- A patient or therapist turns this part by hand to open or shut one finger's air line; its position must show which.
- Datum: crossing of the air line (y) and the turning axis (z, toward the hand that turns it).
- Round it sits a silicone sleeve, z = -4 to 4, wall 1.15 mm, in a 7.6 mm bore. It needs about a fifth of squeeze. Its cross holes are 2.6 mm.
- Body: top at z = 5.2, 10.2 mm across. Two lugs of 45 degrees each, centred on the air line, rise to z = 7.4 between radii 3.9 and 5.05. The foot is at z = -8, with a 6.1 mm hole.
- A ring 1.5 mm thick with a 4.9 mm bore is pushed on from below to retain it.
- Travel 90 degrees between stops; turning torque about 0.05 N m.
- Air -80 to 150 kPa; 150,000 a year.

A 5.8 mm stem squeezes the sleeve to 0.9 mm, the fifth that it needs. The 2.2 mm cross hole lies in line with the 26 mm handle, so the handle points along the tube when open. At 0.05 N m its two ends need only 1.9 N each.

Two 45 degree lugs meet the body's and leave 180 - 45 - 45 = 90 degrees of travel. A shoulder closes the bore above the sleeve.

The lower end is split by a 1.6 mm slit into two prongs, whose catches spring in by 0.35 mm to pass the ring. The slit stops at z = -4.8, below the sleeve, so the sealing face is whole. Hollows from both ends stop 1.1 mm short of the air way and keep the section thin.

Acetal springs and slides well. The mould parts under the handle, so no seam runs along the stem.

CAD program (FreeCAD, mm):

```python
"""Stopcock plug."""

import math
import FreeCAD as App
import Part
from FreeCAD import Vector

DRAFT, PIN_DRAFT = 1, 0.6
BARREL_D, BARREL_TOP, BARREL_FOOT = 10.4, 5.2, -8  # heights from the air line
BARREL_BORE = 7.6
LUG_H = 2.2
PLUG_D, PLUG_WAY, PLUG_PLAY = 5.8, 2.2, 0.3
KEEPER_T = 1.5
PLUG_NECK, PLUG_CATCH, PLUG_BARB_L = 4.8, 0.4, 1.6  # the plug's split end, which snaps through the retaining ring
PLUG_CORE, PLUG_SLIT, PLUG_SLIT_TOP = 2.4, 1.6, -4.8  # the slit ends under the sleeve
HANDLE_L, HANDLE_W, HANDLE_TOP, HANDLE_DIMPLE = 26, 3.6, 14, 6
VALVE_TURN = 90


def narrowing(height, angle=DRAFT):
    """How far a drafted side comes in over a height."""
    return abs(height) * math.tan(math.radians(angle))


def post(d, z0, z1, angle=DRAFT):
    """A round boss or core pin, d across at z0 and narrowing toward z1."""
    return Part.makeCone(d / 2, d / 2 - narrowing(z1 - z0, angle), abs(z1 - z0), Vector(0, 0, z0), Vector(0, 0, z1 - z0))


def handle_outline(z, inset=0):
    """The handle's bar and round hub, with the corners between them rounded, all set in by inset."""
    fillet = 3
    end = (HANDLE_L - HANDLE_W) / 2
    cx = HANDLE_W / 2 + fillet
    cy = math.sqrt((BARREL_D / 2 + fillet) ** 2 - cx ** 2)
    a = math.atan2(cy, cx)
    w, r, f = HANDLE_W / 2 - inset, BARREL_D / 2 - inset, fillet + inset
    hx, hy = r * math.cos(a), r * math.sin(a)
    mx, my = cx - f * math.cos(a / 2), cy - f * math.sin(a / 2)
    edges = []
    for s in (1, -1):
        def p(x, y):
            return Vector(s * x, s * y, z)

        edges += [
            Part.Arc(p(hx, -hy), p(r, 0), p(hx, hy)).toShape(),
            Part.Arc(p(hx, hy), p(mx, my), p(w, cy)).toShape(),
            Part.LineSegment(p(w, cy), p(w, end)).toShape(),
            Part.Arc(p(w, end), p(0, end + w), p(-w, end)).toShape(),
            Part.LineSegment(p(-w, end), p(-w, cy)).toShape(),
            Part.Arc(p(-w, cy), p(-mx, my), p(-hx, hy)).toShape(),
        ]
    return Part.Wire(edges)


def slot(separation, width, z):
    """A slot along X, from the distance between its centres and its width."""
    c, r = separation / 2, width / 2
    return Part.Wire([
        Part.LineSegment(Vector(-c, -r, z), Vector(c, -r, z)).toShape(),
        Part.Arc(Vector(c, -r, z), Vector(c + r, 0, z), Vector(c, r, z)).toShape(),
        Part.LineSegment(Vector(c, r, z), Vector(-c, r, z)).toShape(),
        Part.Arc(Vector(-c, r, z), Vector(-c - r, 0, z), Vector(-c, -r, z)).toShape(),
    ])


def snap_head(d, catch, z, length, tip):
    """The head of a split pin, from z on: each half of the pin is set out by the catch, and slopes to the tip."""
    return Part.makeLoft([slot(2 * catch, d, z), slot(2 * catch, tip - 2 * catch, z + length)], True, True)


HANDLE_Z = BARREL_TOP + LUG_H + PLUG_PLAY
PLUG_END = BARREL_FOOT - PLUG_PLAY
PLUG_CATCH_Z = PLUG_END - KEEPER_T - PLUG_PLAY / 2
PLUG_TIP = PLUG_CATCH_Z - PLUG_BARB_L
LUG_SWEEP = (180 - VALVE_TURN) / 2


def lugs(start, root, height, inner):
    """Two opposite lugs on the ring round the stopcock's bore; those of body and plug meet at open and at shut."""
    r0, r1 = inner / 2, BARREL_D / 2 - 0.15
    z0, z1 = min(root, root + height), max(root, root + height)
    corners = [Vector(r0, 0, z0), Vector(r1, 0, z0), Vector(r1, 0, z1), Vector(r0, 0, z1), Vector(r0, 0, z0)]
    lug = Part.Face(Part.makePolygon(corners)).revolve(Vector(0, 0, 0), Vector(0, 0, 1), LUG_SWEEP)
    return [lug.rotated(Vector(0, 0, 0), Vector(0, 0, 1), start + turn) for turn in (0, 180)]


def cross_way(d):
    return Part.makeCylinder(d / 2, BARREL_D, Vector(0, -BARREL_D / 2, 0), Vector(0, 1, 0))


def plug_core():
    """The hollow in the plug's lower end, and the slit that makes two prongs of it."""
    length = PLUG_D + 2
    foot = PLUG_SLIT / 2
    top = foot - narrowing(PLUG_SLIT_TOP - PLUG_TIP, PIN_DRAFT)
    y = -length / 2
    corners = [
        Vector(-foot, y, PLUG_TIP),
        Vector(foot, y, PLUG_TIP),
        Vector(top, y, PLUG_SLIT_TOP),
        Vector(-top, y, PLUG_SLIT_TOP),
        Vector(-foot, y, PLUG_TIP),
    ]
    slit = Part.Face(Part.makePolygon(corners)).extrude(Vector(0, length, 0))
    return slit.fuse(post(PLUG_CORE, PLUG_TIP, -PLUG_WAY, PIN_DRAFT))


handle = Part.makeLoft(
    [handle_outline(HANDLE_Z), handle_outline(HANDLE_TOP, narrowing(HANDLE_TOP - HANDLE_Z))], True, True)
handle = handle.makeFillet(0.6, [e for e in handle.Edges if e.CenterOfMass.z > HANDLE_TOP - 0.01])

part = handle.multiFuse([
    post(PLUG_D + 2 * narrowing(HANDLE_Z, PIN_DRAFT), HANDLE_Z, PLUG_END, PIN_DRAFT),
    Part.makeCylinder(PLUG_NECK / 2, PLUG_END - PLUG_CATCH_Z, Vector(0, 0, PLUG_CATCH_Z)),
    snap_head(PLUG_NECK, PLUG_CATCH, PLUG_CATCH_Z, -PLUG_BARB_L, PLUG_NECK - 0.2),
    post(BARREL_BORE - PLUG_PLAY / 2, HANDLE_Z, BARREL_TOP),  # the shoulder shuts the sleeve in
    *lugs(90 + LUG_SWEEP / 2, HANDLE_Z, -LUG_H, PLUG_D),
]).removeSplitter()

for hollow in (
    post(HANDLE_DIMPLE, HANDLE_TOP, HANDLE_Z + 2),
    post(HANDLE_DIMPLE / 2, HANDLE_Z + 2, PLUG_WAY),
    plug_core(),
    cross_way(PLUG_WAY),
):
    part = part.cut(hollow)

result = part.removeSplitter()
Part.show(result)
```
